In a robot joint this part holds the motor's stator, the rotor's rear bearing and the brake. Depths run back from the bearing plate in front. The housing has a 110 mm bore with a ledge at 4 mm, then a 92 mm passage. Twelve M4 screws on a 102 mm circle, and a 3 mm dowel on it, pass into the ledge. The stator is 85 mm across, at 7 to 20 mm; its windings end at 25.5 mm, and three 1.6 mm leads go out at the back. The rotor runs 0.6 mm inside it. The bearing, 25 x 37 x 7 mm, lies at 27 to 34 mm and is pushed back with 220 N. The brake seats at 33 mm on three M3 screws, 52 mm circle, and has a 42.1 mm bore. The motor gives 2.1 N m. We need 160 a year.

A 0.6 mm air gap makes concentricity the main demand. I turn the carrier from 6061 as a cup open to the front, so that the 110 mm pilot, the stator's bore and the bearing's seat are all cut in one chucking. Aluminium also leads the windings' heat to the housing.

The pilot is a 4 mm flange, clamped between plate and ledge. The cup is 91 mm outside and passes the housing with 0.5 mm all round. The stator is bonded into an 85.06 mm bore against a 1 mm step.

A 6 mm wall closes the cup, 1.5 mm behind the windings. The bearing is pressed into a 36.99 mm seat, and a shoulder behind it takes the 220 N. The seat's hub stands 2.5 mm out of the wall, 42 mm across, and centres the brake. A 4 mm hole lets the leads out.

CAD program (FreeCAD, mm):

```python
"""Large motor carrier. z runs backward; the bearing plate's rear face, from which the depths are given, lies at z = 59."""

import math
import FreeCAD as App
import Part
from FreeCAD import Vector

CLEAR = {2.5: 2.9, 3: 3.4, 4: 4.5, 5: 5.5, 6: 6.6, 8: 9, 10: 11}
LEAD = 0.5  # lead-in chamfer
PRESS = 0.02  # interference of pins; bearing seats take half of it
BOND = 0.06  # glue gap, on the diameter
KEY_PIN = 3


class Sizes:
    pass


def joint_sizes(spigot, bearing, brake_bc, brake_m, gear_r, gear_l, gear_bc, gear_m, gear_n, motor_r, stack, winding):
    """One size of joint. z runs from the end of the output sleeve to the cap."""
    j = Sizes()
    j.bearing = bearing
    j.brake_bc, j.brake_m = brake_bc, brake_m
    j.gear_r, j.gear_bc, j.gear_m, j.gear_n = gear_r, gear_bc, gear_m, gear_n
    j.motor_r = motor_r
    j.gear0 = spigot + 9
    j.gear1 = j.gear0 + gear_l
    j.carrier0 = j.gear1 + 4
    j.seat = j.carrier0 + 4  # the housing's inner flange
    j.stack0 = j.carrier0 + 1.5 + winding
    j.stack1 = j.stack0 + stack
    j.wall0 = j.stack1 + winding + 1.5
    j.wall1 = j.wall0 + 6
    return j


BIG_CORE = dict(spigot=12, bearing=(25, 37, 7), brake_bc=52, brake_m=3)
LARGE = joint_sizes(gear_r=55, gear_l=34, gear_bc=102, gear_m=4, gear_n=12,
                    motor_r=42.5, stack=13, winding=5.5, **BIG_CORE)
LEAD_ANGLE = 60  # where the motor's leads leave the carrier


def polar(r, angle):
    return r * math.cos(math.radians(angle)), r * math.sin(math.radians(angle))


def circle_of(d, n, z=0, start=0):
    """n places on a circle of diameter d."""
    return [Vector(*polar(d / 2, start + 360 * k / n), z) for k in range(n)]


def half_section(*points):
    """The half section of a round piece through (r, z) corners; a third number chamfers that corner."""
    cut = []
    for before, here, after in zip(points[-1:] + points[:-1], points, points[1:] + points[:1]):
        p = Vector(here[0], 0, here[1])
        if len(here) > 2:
            for q in (before, after):
                along = Vector(q[0], 0, q[1]) - p
                along.normalize()
                cut.append(p + along * here[2])
        else:
            cut.append(p)
    return Part.Face(Part.makePolygon(cut + cut[:1]))


def drill(shape, places, d, depth):
    """Holes from each place down its z."""
    return shape.cut([Part.makeCylinder(d / 2, depth + 0.2, p - Vector(0, 0, depth)) for p in places])


def gear_holes(j, z):
    return circle_of(j.gear_bc, j.gear_n, z, 180 / j.gear_n)


def gear_dowel(j, z):
    """One dowel clocks reducer, bearing plate and carrier to the housing."""
    return Vector(-j.gear_bc / 2, 0, z)


def lead_hole(j, z):
    return Vector(*polar(j.motor_r - 1.5, LEAD_ANGLE), z)


def brake_holes(j, z):
    return circle_of(j.brake_bc, 3, z, 30)


j = LARGE

d, outside, w = j.bearing
r, seat, hub, end = j.motor_r + 3, j.motor_r + BOND / 2, outside / 2 + 2.5, j.wall0 + w + 1.5
tight = (outside - PRESS / 2) / 2
profile = half_section((seat, j.carrier0, LEAD), (j.gear_r, j.carrier0, LEAD), (j.gear_r, j.seat, LEAD), (r, j.seat), (r, j.wall1, LEAD), (hub, j.wall1), (hub, end, 0.3),
                       (outside / 2 - 2, end), (outside / 2 - 2, j.wall0 + w), (tight, j.wall0 + w), (tight, j.wall0, LEAD),
                       (j.motor_r - 1, j.wall0), (j.motor_r - 1, j.stack1), (seat, j.stack1))
piece = profile.revolve(Vector(0, 0, 0), Vector(0, 0, 1), 360)
piece = drill(piece, gear_holes(j, j.seat), CLEAR[j.gear_m], 4)
piece = drill(piece, [gear_dowel(j, j.seat)], KEY_PIN - PRESS, 4)
piece = drill(piece, brake_holes(j, j.wall1), j.brake_m, 6)
piece = drill(piece, [lead_hole(j, j.wall1)], 4, j.wall1 - j.stack1)

result = piece
Part.show(result)
```
